- Connects two neighbouring solar cells in series inside a laminated panel.
- Datum: midway between the two solder pads, x toward the cells' ends. Pad centres lie at (0, ±21.75).
- Each pad is bare from x = -3.5 to +4 and is 7 mm wide. Round the pads an insulating tape covers the cells from x = -13 to +4; beyond that, the link would touch live cell fingers.
- The cells are 0.15 mm silicon, 2 mm apart, and must not be strained when the panel bends or changes temperature, from -20 to +65 °C.
- A soft layer 0.4 mm thick takes up the link's thickness.
- Carries 2.02 A in use and 2.12 A at most. All 30 links in a product should lose less than 0.5 W together.
- 600,000 a year.

A straight strip from pad to pad could only stretch, and would pull on the cells. I make the link a flat C instead. Its spine lies 8.5 mm inboard of the pads, and the two arms can bend sideways. They are too short to give much, with 2.5 mm free between pad and spine, and the long spine adds little, because the tips are soldered to cells that can't turn. So the C is softer than a straight strip, but still stiff: before the die is made, flex a trial panel, take it from -20 to +65 °C and look for cracked cells.

It is tinned copper foil, 0.1 mm thick, which sinks into the soft layer. Every limb is 5 mm wide, so 2.12 A gives 4.2 A/mm². The path is about 60 mm long and has 0.0172 x 0.06 / 0.5 = 2.1 mΩ. Thirty links lose about 0.25 W.

The C reaches from x = -11 to +2.5, so it stays 2 mm inside the tape's inner edge. The tips sit within the 7 mm pads with 1 mm on either side. At 600,000 a year it is blanked at one stroke, with 1 mm corner radii.

The model, in CadQuery:

```python
"""Cell link. Its tips lie on the end pads of two neighbouring cells; the bow gives when the panel bends."""

import cadquery as cq

CELL_W = 41.5
CELL_GAP = 2
ROW_PITCH = CELL_W + CELL_GAP
FOIL_T = 0.1
FOIL_W = 5
LINK_BOW = 8.5
LINK_R = 1

notch = (
    cq.Workplane("XY", origin=(FOIL_W / 2 - LINK_BOW, 0, 0))
    .box(LINK_BOW, ROW_PITCH - FOIL_W, FOIL_T, centered=(False, True, False))
)

link = (
    cq.Workplane("XY", origin=(-FOIL_W / 2 - LINK_BOW, 0, 0))
    .box(LINK_BOW + FOIL_W, ROW_PITCH + FOIL_W, FOIL_T, centered=(False, True, False))
    .cut(notch)
    .edges("|Z")
    .fillet(LINK_R)
)

result = link
```
